Three of the 21 breaker rows in a 120/240 V panel rest on this insulator. Datum: its middle row, on top of two steel rails whose inner edges lie at x = ±86. 10-32 screws pass into them at x = ±105. Sections follow at 57.15 mm, rows at 19.05 mm.

Two live bars, 35 x 6 mm, lie at x = ±54 with undersides at z = 2.5; the connector screws in them end 0.3 mm lower. In each row a copper connector from one bar crosses toward the other, with its underside at z = 26. A 4.17 mm thread-forming screw at x = 0 holds it, 11.9 mm deep. Breaker screws may poke through it at x = ±14.

An insulating deck stands on this part at z = 2.5, out to x = ±114. Opposite lines need 31.8 mm over surfaces. Breakers are pushed on with 160 N; their jaws grip the connectors beyond the breaker screws, out to x = ±28. Below, 27 mm are free. Dry rooms; 28,000 a year.

This insulator has to locate two live bars, hold up three connectors and keep the lines apart over its surface. Glass-filled, flame-retardant PBT is stiff and insulates well, and 28,000 a year pay for a mould.

A 2.5 mm floor lies on the rails, 228 mm wide to carry the deck. Between the bars a spine as high as they are, 72.4 mm wide, leaves each 0.3 mm of play. It is cored from below, so it has no thick section to sink. Ribs 8 mm deep stiffen the floor between the rails.

Posts 17.5 mm high carry each connector. From a post's foot to the opposite bar is another 17.5 mm, so the surface path is about 35 mm. The outer posts are hollow, 5.6 mm wide, for the tips of breaker screws. A breaker pushes beyond them, at most 28 mm from the middle, and the connector levers against its screw at x = 0. So one post may see about 160 x 28 / 14 = 320 N, or 320 / 48 = 6.7 MPa, which is little for this PBT. The middle post has a 3.7 mm pilot hole for the connector's screw.

Pockets 1 mm deep under the bars clear the tips of the connector screws.

CAD program (build123d, mm):

```python
"""Base section. Three rows of the tray under the bars: a spine between them, a hollow post under each breaker screw, and a boss for each pad screw."""

from itertools import pairwise
from math import radians, tan
from build123d import *

UP = (Align.CENTER, Align.CENTER, Align.MIN)
DOWN = (Align.CENTER, Align.CENTER, Align.MAX)
SIDES = (-1, 1)
NO_10_CLEAR = 5.4
PITCH, ROWS, ROWS_Y = 19.05, 21, 21
SECTION_ROWS, SECTION_GAP = 3, 0.15  # the insulation is moulded in sections
ROW_Y = [ROWS_Y + ((ROWS - 1) / 2 - k) * PITCH for k in range(ROWS)]
SECTION_Y, SECTION_L = ROW_Y[1::SECTION_ROWS], SECTION_ROWS * PITCH - SECTION_GAP
SECTION_ROW_Y = [y - SECTION_Y[0] for y in ROW_Y[:SECTION_ROWS]]
RAIL_SCREW_X = 105
WALL, DRAFT, BASE_W, BASE_R = 2.5, 0.6, 228, 3
WEB_T = 1.8  # ribs
SKIRT_X, SKIRT_H, SKIRT_IN = 84, 8, 1  # the skirts drop between the rails
POCKET_R, ROOT_R = 1, 0.6
POST_CORE = 5.6
BUS_X, BUS_W, BUS_T = 54, 35, 6
BUS_PLAY = 0.3
SPINE_W = 2 * (BUS_X - BUS_PLAY) - BUS_W
STAB_W = 10
CONNECTOR_RISE = 17.5
BREAKER_SCREW_X = 14
PAD_BOSS_D = 8.5
PAD_PILOT = 3.7
TIP_POCKET = (7, 1)  # under each connector screw


def level(z, sign=1):
    return Plane((0, 0, z), x_dir=(1, 0, 0), z_dir=(0, 0, sign))


def block(xs, ys, z, high, draft=0, mode=Mode.ADD):
    """A wall, pad or pocket between two x and two y, which rises from z (or hangs, if high is negative) with draft."""
    wide, long, lean = abs(xs[1] - xs[0]), abs(ys[1] - ys[0]), abs(high) * tan(radians(draft))
    with Locations((sum(xs) / 2, sum(ys) / 2, z + high / 2)):
        Wedge(wide, abs(high), long, lean, lean, wide - lean, long - lean, rotation=(90 if high > 0 else -90, 0, 0), mode=mode)


def rounded_block(xs, ys, z, high, r, draft=DRAFT, mode=Mode.ADD):
    """A block or pocket with all its edges rounded, but for those of the face that it starts from."""
    with BuildPart() as lump:
        block(xs, ys, z, high, draft)
        fillet(lump.edges().filter_by(lambda edge: abs(edge.center().Z - z) > r / 2), r)
    add(lump.part, mode=mode)


def outline(r, *areas):
    """These rectangles (two x, two y) as one sketch, with round corners."""
    with BuildSketch() as plan:
        for xs, ys in areas:
            with Locations((sum(xs) / 2, sum(ys) / 2)):
                Rectangle(abs(xs[1] - xs[0]), abs(ys[1] - ys[0]))
        fillet(plan.vertices(), r)
    return plan.sketch


def drafted(plan, z, high, angle=DRAFT):
    """What rises from a sketch that lies at z (or hangs, if high is negative), with draft on its sides."""
    with BuildPart() as prism:
        extrude(Pos(0, 0, z) * plan, high, dir=(0, 0, 1))
        draft(prism.faces().filter_by(Plane.XY, reverse=True), level(z, 1 if high > 0 else -1), angle)
    return prism.part


def cells(lines):
    """The spans between ribs on these lines; the first and the last line are outer faces."""
    faces = [lines[0] + WEB_T / 2, *lines[1:-1], lines[-1] - WEB_T / 2]
    return [(a + WEB_T / 2, b - WEB_T / 2) for a, b in pairwise(faces)]


def waffle(floor, xs, ys, deep=SKIRT_H):
    """A skirt under a floor, with a grid of ribs."""
    add(drafted(outline(BASE_R, ((xs[0], xs[-1]), (ys[0], ys[-1]))), 0, -deep))
    fillet(inside_corners(floor, 0), ROOT_R)
    for across in cells(xs):
        for along in cells(ys):
            rounded_block(across, along, -deep, deep, POCKET_R, mode=Mode.SUBTRACT)


def hollows(edges, low, high):
    """Of these edges, the hollow ones whose middles lie between two heights."""
    return edges.filter_by_position(Axis.Z, low - 0.01, high + 0.01).filter_by(lambda edge: edge.is_interior)


def inside_corners(part, z):
    """The hollow edges that lie at this height."""
    return hollows(part.edges().filter_by(Plane.XY), z, z)


def span(size, middle=0):
    return middle - size / 2, middle + size / 2


def pegs(places, d, high, draft=DRAFT, mode=Mode.ADD):
    """Drafted bosses or cored holes, which rise from these places (or hang, if high is negative)."""
    with Locations(*places):
        Cone(d / 2, d / 2 - abs(high) * tan(radians(draft)), abs(high), rotation=(0 if high > 0 else 180, 0, 0), align=UP, mode=mode)


def holes(places, d, deep):
    """Plain holes, down from these places."""
    with Locations(*places):
        Cylinder(d / 2, deep, align=DOWN, mode=Mode.SUBTRACT)


top = WALL + BUS_T
xs, ys = (-SKIRT_X, *span(SPINE_W - 2 * WALL + WEB_T), SKIRT_X), (SKIRT_IN - SECTION_L / 2, *span(PITCH), SECTION_L / 2 - SKIRT_IN)
posts = [(side * BREAKER_SCREW_X, y) for side in SIDES for y in SECTION_ROW_Y]
with BuildPart() as base:
    Box(BASE_W, SECTION_L, WALL, align=UP)
    block(span(SPINE_W), span(SECTION_L), WALL, BUS_T, DRAFT)
    waffle(base, xs, ys)
    for along in cells(ys):
        rounded_block(cells(xs)[1], along, -SKIRT_H, SKIRT_H + BUS_T, POCKET_R, mode=Mode.SUBTRACT)
    pegs([(x, y, top) for x, y in posts], STAB_W, CONNECTOR_RISE)
    pegs([(0, y, top) for y in SECTION_ROW_Y], PAD_BOSS_D, CONNECTOR_RISE)
    for y in SECTION_ROW_Y:
        block(span(2 * BREAKER_SCREW_X), span(WEB_T, y), top, CONNECTOR_RISE, DRAFT)
    fillet(inside_corners(base, top), ROOT_R)
    pegs([(x, y, top + CONNECTOR_RISE) for x, y in posts], POST_CORE, -CONNECTOR_RISE, mode=Mode.SUBTRACT)
    pegs([(0, y, top + CONNECTOR_RISE) for y in SECTION_ROW_Y], PAD_PILOT, -CONNECTOR_RISE, mode=Mode.SUBTRACT)
    holes([(side * BUS_X, y, WALL) for side in SIDES for y in SECTION_ROW_Y], *TIP_POCKET)
    holes([(side * RAIL_SCREW_X, 0, WALL) for side in SIDES], NO_10_CLEAR, WALL)

result = base.part
```
